A sliding ram is caught at each end of its travel by a rubber buffer that runs against a fixed post. I want one post shape for both places, 400 a year.

Datum: middle of the post's footprint, on a flat plate 24 mm thick whose underside can be reached on the bench. The ram slides front to back.

- Front post: the 15 mm buffer comes from the front, axis 22 mm up and 2 mm off the datum toward the plate's edge, tip at rest 17 mm from the datum.
- Rear post: it comes from behind, axis 42 mm up, tip again 17 mm away.
- Over the front post passes a nut with its stud, lowest point 47 mm up. On full overtravel it gets to 8 mm in front of the datum.
- Sideways there is 15 mm to the plate's edge and 18 mm to a guide block.

The worst push is 1,125 N, the drive's peak.

The two places ask for opposite things: a face at least 50 mm high at the back, and a low front under the passing nut. A top sloped at 30 degrees gives both. The post is 54 mm high at its back face and 36 mm at its front, and about 40 mm where the nut gets to, leaving 6 mm. A square top at full height would be struck.

It is 30 mm long, so each face stands 2 mm from the resting buffer, and 15 mm wide like the buffer, inside the side room. The front buffer overhangs it by 2 mm on one side, and over 90% of the buffer's face still lands on the post.

At the rear, 1,125 N at 42 mm makes 47 N m. Two M6 screws from below, 16 mm apart in line with the push, share it, and the farther one pulls 1.9 kN. Their threads are 16 mm deep because aluminium needs the length.

The post is 6061 flat bar, sawn square at one end and slanted at the other, then drilled in a jig.

The model, in build123d:

```python
"""Buffer post."""

from itertools import product as every
from build123d import *

DOWN = Rot(180, 0, 0)


def pair(half, middle=0):
    return (middle - half, middle + half)


def seats(way, xs, ys, zs):
    """A pattern of hole mouths or screw seats, each with its z axis pointing out of the face."""
    return [Pos(*spot) * way for spot in every(*(v if isinstance(v, tuple) else (v,) for v in (xs, ys, zs)))]


PITCH = {3: 0.5, 4: 0.7, 5: 0.8, 6: 1, 8: 1.25, 10: 1.5}
PLATE = 15  # aluminium plate
POST_L = 30
POST_H = 45
POST_SLANT = 30
POST_SCREWS = seats(DOWN, 0, pair(8), 0)
CUT = Mode.SUBTRACT
STANDING, HANGING = (Align.CENTER, Align.CENTER, Align.MIN), (Align.CENTER, Align.CENTER, Align.MAX)


def drill(pattern, diameter, depth):
    with Locations(*pattern):
        Cylinder(diameter / 2, depth, align=HANGING, mode=CUT)


def tap(pattern, thread, depth):
    """Blind tapped holes, drilled three pitches deeper. A thread that goes through is drawn as a plain hole of its size."""
    drill(pattern, round(thread - PITCH[thread] + 0.01, 1), depth + 3 * PITCH[thread])
    drill(pattern, thread, depth)


with BuildPart() as post:
    Box(PLATE, POST_L, POST_H + POST_L, align=STANDING)
    split(bisect_by=Plane(Pos(0, 0, POST_H) * Rot(POST_SLANT, 0, 0)), keep=Keep.BOTTOM)
    tap(POST_SCREWS, 6, 16)

result = post.part
```
